The legs of a liquid manifold are screwed to the ends of its PTFE header, and this part gives two of those M4 screws a metal thread inside the plastic. The screws enter the end face 42 mm apart, 8 and 50 mm from the header's rear face, and their tips reach 13.8 to 14.6 mm deep. Each is tightened to 0.5 N m, a pull of about 625 N.

The header is 58 mm from rear to front, and the part must go in from the rear without breaking through the front. An O-ring groove reaches 5.3 mm in from the end face. A wet 16 mm bore runs parallel to the screws, its axis 13.75 mm from their plane; leave at least 2 mm of PTFE around it. We need 400 a year.

A thread cut in PTFE would creep, so the two screws share one cross-tapped rod that lies in a drilled hole. It is turned from 303 stainless, which cuts and taps cleanly.

At 6.35 mm diameter the M4 threads get about 1.6 diameters of engagement. A 6.5 mm hole for it leaves 13.75 − 3.25 − 8 = 2.5 mm of PTFE to the wet bore. The length is 55 mm, so the hole stops 3 mm short of the front face. Two screws press the rod on the plastic with 1250 / (55 × 6.35) = 3.6 MPa.

The threads sit 8 and 50 mm from the rear end. A round rod can turn in its hole and hide them, so that end has a 1 mm screwdriver slot cut in line with the threads. The fitter sets the slot square to the end face and the screws find their holes. Both ends are chamfered 0.5 mm.

The model, in build123d:

```python
"""Nut rod."""

from build123d import *

SCREW = 4
EDGE = 0.5
HEADER_D = 58
NUT_ROD_D = 6.35
NUT_ROD_HOLE = 6.5
NUT_ROD_L = 55
DRIVER_SLOT = 1
LEG_SCREWS = 42
DOWN = (Align.CENTER, Align.CENTER, Align.MAX)

with BuildPart() as rod:
    Cylinder(NUT_ROD_D / 2, NUT_ROD_L, align=DOWN)
    chamfer(rod.edges().filter_by(GeomType.CIRCLE), EDGE)
    Box(NUT_ROD_HOLE, DRIVER_SLOT, DRIVER_SLOT, align=DOWN, mode=Mode.SUBTRACT)  # in line with the threads
    with Locations(*[(0, 0, (side * LEG_SCREWS - HEADER_D) / 2) for side in (-1, 1)]):
        Cylinder(SCREW / 2, NUT_ROD_HOLE, rotation=(0, 90, 0), mode=Mode.SUBTRACT)

result = rod.part
```
